- On top of a machine's vertical ram, hoses and cables leave a drag chain and pass through an opening in a steel mast. This part carries the chain's shelf behind the mast and guides the lines from there to the opening.
- Datum: the middle of the opening's lower edge, on the mast's rear face. The opening is 420 mm wide and 145 high, and its rubber edging laps 8 onto the mast all round.
- The mast ends 172 above the datum. Screw heads 10.5 across sit 250 left and 300 right of it.
- The shelf's top is 75 above the datum. Its near edge runs from 215 left to 60 right, with legs 65 deep at both ends.
- The chain's side passes 285 behind the mast.
- Chain and lines weigh an estimated 20 kg, 400 behind the mast. The bundles are 40, 26 and 19 thick and are laid in from above.
- 20 a year.

The part has to be bracket and cable tray at once, so I make it a trough: floor, two sides and a low end wall, folded from 3 mm DC01 and open on top for laying in the lines. It is welded to the mast.

It is 450 wide. The 444 inside clear the rubber edging, 436 wide, by 4 on each side, and the outside stays clear of the screw heads.

It reaches 281 back, which leaves 4 to the moving chain.

The end wall is 95 high and finishes level with the shelf's top, so the lines run across without a step. It also backs the shelf's 65 legs over their full depth.

The sides are 185 high and frame the opening from below its lower edge to above its upper one. They make the arm stiff: 200 N at 400 gives only 200 x 400 / (2 x 3 x 185² / 6) = 2.3 N/mm² at the mast.

The model, in FreeCAD:

```python
"""Chain arm. Its origin lies 20 below the brief's datum, on the floor's underside; y points backward from the mast's rear face."""

import FreeCAD as App
import Part
from FreeCAD import Vector

RAM_CHAIN_WIDE = 230
STOUT = 3
EDGE_BREAK = 0.3  # every cut edge is broken so before coating
RELIEF_EDGE = 10  # shorter edges lie in the reliefs of bends
RAM_CHAIN_Y = -270
CAP_Y = (-1102, -678)
MAST_T = 8
ARM_X = (-300, 150)
ARM_Z = (4500, 4685)
SHELF_Z = 4595


def size(span):
    return span[1] - span[0]


def block(x, y, z):
    return Part.makeBox(size(x), size(y), size(z), Vector(x[0], y[0], z[0]))


def bend(start, end, t):
    """Quarter bend up from the floor, t thick, with inside radius t. The floor lies to the right of the way from start to end."""
    up = Vector(0, 0, t)
    section = Part.Face(Part.makePolygon([start, end, end + up, start + up, start]))
    return section.revolve(start + up * 2, end - start, 90)


ARM_END = RAM_CHAIN_Y - RAM_CHAIN_WIDE / 2 - 4

reach = ARM_END - CAP_Y[1] - MAST_T
half = size(ARM_X) / 2
high = size(ARM_Z)
back = 2 * STOUT  # from the outer corner to where a bend starts
seam = STOUT + 0.2  # from the outer corner to the edge of an open seam

floor_x = half - back
floor_y = reach - back

floor = block((-floor_x, floor_x), (0, floor_y), (0, STOUT))
left = block((-half, -half + STOUT), (0, reach - seam), (back, high))
right = block((half - STOUT, half), (0, reach - seam), (back, high))
# the lines come in over its end
end = block((-half + seam, half - seam), (reach - STOUT, reach), (back, SHELF_Z - ARM_Z[0]))

bends = [
    bend(Vector(-floor_x, 0, 0), Vector(-floor_x, floor_y, 0), STOUT),
    bend(Vector(-floor_x, floor_y, 0), Vector(floor_x, floor_y, 0), STOUT),
    bend(Vector(floor_x, floor_y, 0), Vector(floor_x, 0, 0), STOUT),
]
arm = floor.multiFuse(bends + [left, right, end]).removeSplitter()

# The outline on both sides of the sheet, without the lines of the bends, which lie no higher than back
cut_edges = [
    e for e in arm.Edges
    if e.Length > RELIEF_EDGE and (e.CenterOfMass.z > back + 1 or e.CenterOfMass.y < 0.01)
]
arm = arm.makeChamfer(EDGE_BREAK, cut_edges)

result = arm
Part.show(result)
```
